- Closes the bay of two AA cells in a toy's remote control. It may open only with a tool, and its screw must stay with it.
- Datum: middle of the bay on the handset's outer face; x along the cells, y across them, z inward.
- Seat in the shell: 55.6 × 30.4 mm, 1.5 mm deep. At +y it has a tongue 9.3 mm wide, 2.7 mm deep, ending round at y 22.05.
- Wall at −y: inner face at y −15.2, 1.6 mm thick, with windows 5.4 mm wide at x ±4.6 and ±13.8. Their sill is at z 2.2.
- Screw: M2.5 × 8 countersunk, head 4.7 mm, waist 1.8 mm, last 4.5 mm threaded, at (0, 18.4). Its threaded insert starts at z 2.7.
- Cells lie from z 1.75 inward, the thickest LR6 (14.5 mm) from z 1.65, and weigh 46 g together; the handset may fall 0.8 m.
- Output: 100,000 a year.

One screw is quick for a parent, so the other edge has to hold by itself. Four hooks, 5 mm wide and 1.7 mm thick, reach 2.5 mm past the wall's inner face: through its 1.6 mm and 0.9 mm beyond. The door goes in tilted and swings shut.

ABS moulded 1.5 mm thick fills the seat flush with 0.15 mm of gap all round, and clears the cells by 0.25 mm, the thickest by 0.15 mm. At the screw I use the seat's full 2.7 mm, because the countersink takes 1.3 mm of it.

The hole there is 2.1 mm. The M2.5 thread is driven through it once; after that the 1.8 mm waist turns freely and the thread cannot fall back out. The child finds no loose screw, and the parent cannot lose it.

A notch 8 mm long and 1.5 mm deep in the edge at x 14 takes a fingernail to lift the released door. How the hooks stand a fall remains to be tested.

The model, in FreeCAD:

```python
"""Handset door."""

import math
import FreeCAD as App
import Part
from FreeCAD import Vector

CELL_PITCH = 15.2
BAY_HALF = 27.2
BAY_WALL = 1.6
DOOR_T = 1.5
DOOR_REBATE = 0.6
HOOK_XS, HOOK_W, HOOK_T, HOOK_LAP, SILL = (-13.8, -4.6, 4.6, 13.8), 5, 1.7, 2.5, 2.2
DOOR_EAR_HALF, DOOR_EAR_T, NAIL_NOTCH, NAIL_NOTCH_X = 4.5, 2.7, (8, 1.5), 14  # the door's ear for the screw, and the notch that lifts it
CAPTIVE_HEAD = 4.7
CAPTIVE_HOLE = 2.1  # the thread is driven through it once; from then on the waist turns in it and the screw stays with the door
INSERT_BOSS = 7


def outline(corners):
    """A face through corners (x, y, z) or (x, y, z, radius)."""
    points, bends = [Vector(*c[:3]) for c in corners], []
    for k, corner in enumerate(corners):
        tip = points[k]
        a = (tip - points[k - 1]).normalize()
        b = (points[(k + 1) % len(points)] - tip).normalize()
        turn = a.getAngle(b)
        radius = corner[3] if len(corner) > 3 else 0
        run = radius * math.tan(turn / 2)
        middle = tip + (b - a).normalize() * (radius / math.cos(turn / 2) - radius)
        bends.append((tip - a * run, middle, tip + b * run, radius))
    edges = []
    for k, (start, middle, end, radius) in enumerate(bends):
        if (start - bends[k - 1][2]).Length > 0.001:
            edges.append(Part.LineSegment(bends[k - 1][2], start).toShape())
        if radius:
            edges.append(Part.Arc(start, middle, end).toShape())
    return Part.Face(Part.Wire(edges))


def both_sides(half):
    """The corners of the +x half, and their mirror images."""
    return list(half) + [(-c[0], *c[1:]) for c in half[::-1]]


def door_screw(cells):
    return (0, cells * CELL_PITCH / 2 + 2 * BAY_WALL)


def door_ear(cells, z):
    return both_sides([
        (DOOR_EAR_HALF, cells * CELL_PITCH / 2 - 2, z),
        (DOOR_EAR_HALF, door_screw(cells)[1] + INSERT_BOSS / 2, z, INSERT_BOSS / 2),
    ])


def door_outline(cells):
    wide, half = BAY_HALF + DOOR_REBATE - 0.15, cells * CELL_PITCH / 2 - 0.15
    return both_sides([(wide, -half, 0, 0.5), (wide, half, 0, 0.5), (DOOR_EAR_HALF, half, 0, 1), door_ear(cells, 0)[1]])


def door(cells):
    half, top = cells * CELL_PITCH / 2, SILL + HOOK_T
    hook = [(0.15, DOOR_T), (3.6, DOOR_T), (2, top), (-HOOK_LAP, top), (-HOOK_LAP, SILL + 0.4), (0.9 - HOOK_LAP, SILL), (0.15, SILL, 0.2)]
    wide, deep = NAIL_NOTCH

    lid = outline(door_outline(cells)).extrude(Vector(0, 0, DOOR_T))
    ear = outline(door_ear(cells, DOOR_T)).extrude(Vector(0, 0, DOOR_EAR_T - DOOR_T))
    hooks = []
    for x in HOOK_XS:
        profile = outline([(x - HOOK_W / 2, y - half, *rest) for y, *rest in hook])
        hooks.append(profile.extrude(Vector(HOOK_W, 0, 0)))
    lid = lid.multiFuse([ear] + hooks).removeSplitter()

    x0, x1 = NAIL_NOTCH_X - wide / 2, NAIL_NOTCH_X + wide / 2
    y0, y1 = half - 0.15 - deep, half - 0.15 + deep
    notch = outline([(x0, y0, 0, deep), (x1, y0, 0, deep), (x1, y1, 0, deep), (x0, y1, 0, deep)]).extrude(Vector(0, 0, DOOR_T))

    screw = Vector(*door_screw(cells), 0)
    lead = (CAPTIVE_HEAD - CAPTIVE_HOLE) / 2
    hole = Part.makeCylinder(CAPTIVE_HOLE / 2, DOOR_EAR_T, screw)
    countersink = Part.makeCone(CAPTIVE_HEAD / 2, CAPTIVE_HOLE / 2 - 0.1, lead + 0.1, screw)
    return lid.cut(notch).cut(hole).cut(countersink).removeSplitter()


result = door(2)
Part.show(result)
```
